- Drives two opposed toothed racks, which close a small gripper.
- Each rack travels 15 mm. At 5 N m from the motor each should get at least 250 N before friction.
- The motor's shaft is Ø8 with a key 2 mm wide, 7 mm long and 0.75 mm proud. Retaining compound keeps the gear from sliding along it.
- Between the rib below and the cover above there are 8.2 mm. The racks' teeth are 7.95 mm wide, with a 20° pressure angle.
- Peak torque is 8 N m, shared by both racks.
- It runs in grease, back and forth, once for each cut.
- 50 a year. The racks are cut to suit.

Force calls for a small gear, and the shaft sets how small. At module 1, 18 teeth give a pitch radius of 9 mm, so 5 N m puts 5 / 0.009 / 2 = 278 N on each rack. The root radius is 7.75 mm and the keyway reaches to 5, which leaves 2.75 mm of steel. With 14 teeth only 0.75 would remain. Eighteen also stays above the 17 at which hobbing starts to undercut a 20° tooth.

The width is 7.7 mm, 0.5 less than the room, so the gear rubs on neither side. At peak each rack takes 444 N. With a form factor of about 0.31 the tooth root sees 444 / (7.7 x 1 x 0.31) = 186 MPa.

The key is harder pressed: 2 kN on 7 x 0.75 mm is 381 MPa, which rules out mild steel, so I take 42CrMo4. The blank is turned and reamed, the teeth are hobbed with 0.1 mm of backlash, and the keyway is broached.

The model, in CadQuery:

```python
"""Pinion."""

import math
import cadquery as cq

GEARMOTOR_SHAFT = 8
MODULE, PINION_TEETH, PINION_W, BACKLASH = 1, 18, 7.7, 0.1

PINION_R = MODULE * PINION_TEETH / 2

base, tip, root = PINION_R * math.cos(math.radians(20)), PINION_R + MODULE, PINION_R - 1.25 * MODULE
involute = lambda r: math.tan(a := math.acos(min(base / r, 1))) - a
half = lambda r: (math.pi * MODULE / 2 - BACKLASH) / (2 * PINION_R) + involute(PINION_R) - involute(r)
point = lambda r, a: (r * math.cos(a), r * math.sin(a))
radii = [base + (tip - base) * k / 4 for k in range(5)]

profile = cq.Workplane("XY").moveTo(*point(root, -half(base)))
for n in range(PINION_TEETH):
    a, step = 2 * math.pi * n / PINION_TEETH, 2 * math.pi / PINION_TEETH
    profile = (
        profile.lineTo(*point(base, a - half(base)))
        .spline([point(r, a - half(r)) for r in radii[1:]], includeCurrent=True)
        .threePointArc(point(tip, a), point(tip, a + half(tip)))
        .spline([point(r, a + half(r)) for r in radii[-2::-1]], includeCurrent=True)
        .lineTo(*point(root, a + half(base)))
        .threePointArc(point(root, a + step / 2), point(root, a + step - half(base)))
    )

bore = cq.Workplane("XY").circle(GEARMOTOR_SHAFT / 2).extrude(PINION_W)
keyway = cq.Workplane("XY").box(GEARMOTOR_SHAFT / 2 + 1, 2, PINION_W, centered=(False, True, False))
pinion = profile.close().extrude(PINION_W).cut(bore).cut(keyway)

result = pinion
```
